The fixed foot of a floor-mounted welding robot; 1,500 a year. Datum: floor and vertical turning axis, x forward.

- Floor: four M16 anchors on a 270 mm square; two 12 mm dowels at x −175, y ±135.
- Reducer carrier: 160 mm pilot, face at z 120, nine M10 threads on a 126 mm circle, screwed from below. Keep 78 mm clear at its centre. Its grease hole is at radius 63, 100° from forward.
- The reducer's case turns above z 124 (182 mm across) and above z 131 (222 mm); the turret turns above z 165.
- A 26 mm sleeved stop pin on the turret, radius 128, z 145 to 165, starts at the rear and must be stopped just beyond ±167°.
- Connector plate, 300 × 130, at x −288: M5 at y 0 and ±138, z 16 and 128.
- Bottom hatch, 254 mm across: six M4 on a 238 mm circle.
- Cable loops inside: outer radius 130, up to z 60.
- Loads: 1,225 N m about the axis, 1,150 N m tilting, 1.4 kN down.
- Workshop dust, 0 to 45 °C.

This part stands still, so weight costs little. Grey iron, sand cast round a core, gives the drum, the cable room and the rear box in one piece.

The foot is 23 mm thick. Tilting about its front edge puts 1,150 / (2 × 0.294) = 2.0 kN on each rear anchor. The drum wall is about 9 mm.

The deck leaves 17 mm under the carrier's screws. Nine M10 at 28 kN and friction of 0.15 hold 9 × 28 × 0.15 × 0.063 = 2.4 kN m, about twice the peak.

The stop is a lug inside the drum, at the front, 26 mm wide at its foot. It meets the pin between 168 and 169° either way. The peak torque presses on it with 1,225 / 0.125 = 9.8 kN, and it runs into the drum wall, which backs it. Crash energy has to be tested.

The rear wall is 16 mm thick, so the connector plate's threads end blind and let no dust in. A cast rib carries the drilled grease way from the side to the carrier.

The part in CadQuery (millimetres):

```python
"""Base."""

import math
import cadquery as cq


def rect(u0, u1, v0, v1, r=0):
    return [(u0, v0, r), (u1, v0, r), (u1, v1, r), (u0, v1, r)]


STOCK = 3
DRAFT = 1.5
LEAD_IN = 0.5
PITCH = {3: 0.5, 4: 0.7, 5: 0.8, 6: 1, 8: 1.25, 10: 1.5, 12: 1.75, 13.2: 1.337, 14: 2, 20: 1.5, 25: 1.5, 32: 1.5}  # 13.2 is the R1/4 pipe thread
RING_GAP = {1: 0.75, 1.5: 1.15, 2: 1.55, 3: 2.3, 3.1: 2.4}  # an O-ring's cord, and what it is squeezed to
MARK = (2, 3)
RV_50C_OUTPUT = 160
FOOT_HALF, FOOT_T, DRUM_R, DRUM_TOP, DECK = 159, 23, 157, 163, (102, 123)
BOX_REAR, BOX_FRONT, BOX_TOP, NECK_HALF, BASE_WALL = -288, -219, 142, 93, 9
REAR_WALL = 16  # it holds the blind threads for the connector plate
ZERO_LUG = (176, 20, 143)  # front, half width and underside of the lug for the zero mark of J1
BASE_LUG = (116, 13)  # inner radius and half width of the J1 stop
# new grease enters under the reducer and rises through it to the turret's outlet
J1_INLET = (63 * math.cos(math.radians(100)), 63 * math.sin(math.radians(100)))
J1_INLET_Y, J1_INLET_Z = 155.5, 109


def outline(sketch, corners):
    """A polygon of corners (u, v) or (u, v, radius)."""
    points = [cq.Vector(c[0], c[1]) for c in corners]
    for k, p in enumerate(points):
        r = corners[k][2] if len(corners[k]) > 2 else 0
        go = sketch.lineTo if k else sketch.moveTo
        if r:
            a = (points[k - 1] - p).normalized()
            b = (points[(k + 1) % len(points)] - p).normalized()
            half = a.getAngle(b) / 2
            start = p + a * (r / math.tan(half))
            middle = p + (a + b).normalized() * (r / math.sin(half) - r)
            end = p + b * (r / math.tan(half))
            sketch = go(start.x, start.y).threePointArc((middle.x, middle.y), (end.x, end.y))
        else:
            sketch = go(p.x, p.y)
    return sketch.close()


def prism(axis, start, end, corners, taper=0):
    """An outline in the other two axes, extruded from start up to end."""
    if axis == "X":
        place = cq.Workplane("YZ", origin=(start, 0, 0))
    elif axis == "Y":
        place = cq.Workplane("XZ", origin=(0, end, 0))
    else:
        place = cq.Workplane("XY", origin=(0, 0, start))
    return outline(place, corners).extrude(end - start, taper=taper)


def spun(corners):
    """Corners (radius, level, fillet) revolved about Z."""
    return outline(cq.Workplane("XZ"), corners).revolve(360, (0, 0, 0), (0, 1, 0))


def tapped(place, size, depth):
    """Threaded holes with their core holes running on below; the sign of depth is the way along the normal."""
    core_depth = depth + math.copysign(2 * PITCH[size], depth)
    thread = place.circle(size / 2).extrude(depth)
    return thread.union(place.circle((size - PITCH[size]) / 2).extrude(core_depth))


def base_skin():
    lean = math.tan(math.radians(DRAFT))
    return (
        spun([(0, 0), (DRUM_R + 12, 0), (DRUM_R + 12, FOOT_T), (DRUM_R, FOOT_T, 8), (DRUM_R - lean * (DRUM_TOP - FOOT_T), DRUM_TOP, 2),
              (DRUM_R - 12, DRUM_TOP, 2), (DRUM_R - 14, DECK[1] - 4, 5), (92, DECK[1] - 4), (88, DECK[1]), (0, DECK[1])])
        .union(prism("Z", -STOCK, FOOT_T, rect(-310, 180, -180, 180)))
        .union(prism("Z", 0, BOX_TOP, [(-310, -180), (BOX_FRONT + 3, -180), (BOX_FRONT + 3, -NECK_HALF, 6), (-100, -NECK_HALF), (-146, -30), (-146, 30),
                                       (-100, NECK_HALF), (BOX_FRONT + 3, NECK_HALF, 6), (BOX_FRONT + 3, 180), (-310, 180)], DRAFT))
        .cut(spun([(100, DECK[1] - 4), (DRUM_R - 14, DECK[1] - 4, 5), (DRUM_R - 12, DRUM_TOP), (100, DRUM_TOP)]))
        .intersect(prism("Z", -STOCK, DRUM_TOP + 1, rect(BOX_REAR - 5, FOOT_HALF, -FOOT_HALF, FOOT_HALF, 12), DRAFT))
        .union(prism("Z", DECK[1] - 5, DRUM_TOP - 2, rect(BASE_LUG[0], DRUM_R - 7, -BASE_LUG[1], BASE_LUG[1], 4), DRAFT))
        .union(prism("Z", ZERO_LUG[2], DRUM_TOP - 2.5, rect(DRUM_R - 10, ZERO_LUG[0], -ZERO_LUG[1], ZERO_LUG[1], 3), DRAFT))
    )


def base_room():
    inside = DRUM_R - BASE_WALL
    x = J1_INLET[0]
    return (
        spun([(0, -20), (110, -20), (110, 18), (inside, 18, 6), (inside - 2, DECK[0] + 4, 10), (86, DECK[0] + 4), (80, DECK[0]), (45, DECK[0]), (45, 140), (0, 140)])
        .union(prism("X", BOX_FRONT - 20, -100, rect(BASE_WALL + 3 - NECK_HALF, NECK_HALF - BASE_WALL - 3, 19, DECK[0] + 2, 8)))
        .union(prism("X", BOX_FRONT - 20, -DRUM_R - 4, rect(BASE_WALL + 2 - NECK_HALF, NECK_HALF - BASE_WALL - 2, 10, BOX_TOP - BASE_WALL, 8)))
        .union(prism("Y", BASE_WALL + 3 - FOOT_HALF, FOOT_HALF - BASE_WALL - 3, rect(BOX_REAR + REAR_WALL, BOX_FRONT - BASE_WALL, 10, BOX_TOP - BASE_WALL, 6)))
        .union(prism("X", BOX_REAR - 20, BOX_REAR + 20, rect(-130, 130, 24, 120, 8)))
        .cut(prism("Z", J1_INLET_Z - 11, J1_INLET_Z, [(x - 8, 53, 5), (x + 8, 53, 5), (x + 8, 110), (x + 13, DRUM_R), (x - 13, DRUM_R), (x - 8, 110)]))  # rib for the grease way
    )


base = base_skin().cut(base_room())

# sole and rear face
base = base.cut(prism("Z", -STOCK, 0, rect(-300, 168, -168, 168)))
base = base.cut(prism("Z", 0, BOX_TOP + 2, rect(BOX_REAR - 80, BOX_REAR, -205, 205)))

# from below
sole = cq.Workplane("XY")
base = base.cut(sole.rarray(270, 270, 2, 2).circle(18 / 2).extrude(FOOT_T))  # M16 anchor bolts
dowel = spun([(0, 0), (6 + LEAD_IN, 0), (6, LEAD_IN), (6, 14), (0, 14)])  # 12 H7
for y in (-135, 135):
    base = base.cut(dowel.translate((-175, y, 0)))
base = base.cut(cq.Workplane("XY").circle(256 / 2).extrude(6))  # hatch
base = base.cut(tapped(cq.Workplane("XY", origin=(0, 0, 6)).polarArray(238 / 2, 30, 360, 6), 4, 7))
base = base.cut(cq.Workplane("XY", origin=(0, 0, DECK[0])).polarArray(126 / 2, 0, 360, 9).circle(18 / 2).extrude(1))

# seat of the reducer
pilot_r, floor = RV_50C_OUTPUT / 2, DECK[1] - 3
base = base.cut(spun([(0, floor), (pilot_r, floor), (pilot_r, DECK[1] - LEAD_IN), (pilot_r + LEAD_IN, DECK[1]), (0, DECK[1])]))
base = base.cut(cq.Workplane("XY", origin=(0, 0, floor)).polarArray(126 / 2, 0, 360, 9).circle(11 / 2).extrude(-18))
base = base.cut(cq.Workplane("XY", origin=(*J1_INLET, floor)).circle(14 / 2).extrude(-RING_GAP[2]))
base = base.cut(cq.Workplane("XY", origin=(*J1_INLET, floor)).circle(8 / 2).extrude(-15))

# R1/4 grease inlet of J1
fill = (J1_INLET[0], J1_INLET_Y, J1_INLET_Z)
base = base.cut(tapped(cq.Workplane("XZ", origin=fill), 13.2, 14))
base = base.cut(cq.Workplane("XZ", origin=fill).circle(7 / 2).extrude(94))

# connector plate, zero mark and earth
plate_screws = [(y, z) for y in (-138, 0, 138) for z in (16, 128)]
base = base.cut(tapped(cq.Workplane("YZ", origin=(BOX_REAR, 0, 0)).pushPoints(plate_screws), 5, 10))
base = base.cut(cq.Workplane("YZ", origin=(ZERO_LUG[0], 0, DRUM_TOP - 7)).circle(MARK[0] / 2).extrude(-MARK[1]))
base = base.cut(tapped(cq.Workplane("XY", origin=(-196, 118, FOOT_T)), 8, -14))  # for the cell's earth lead

result = base
```
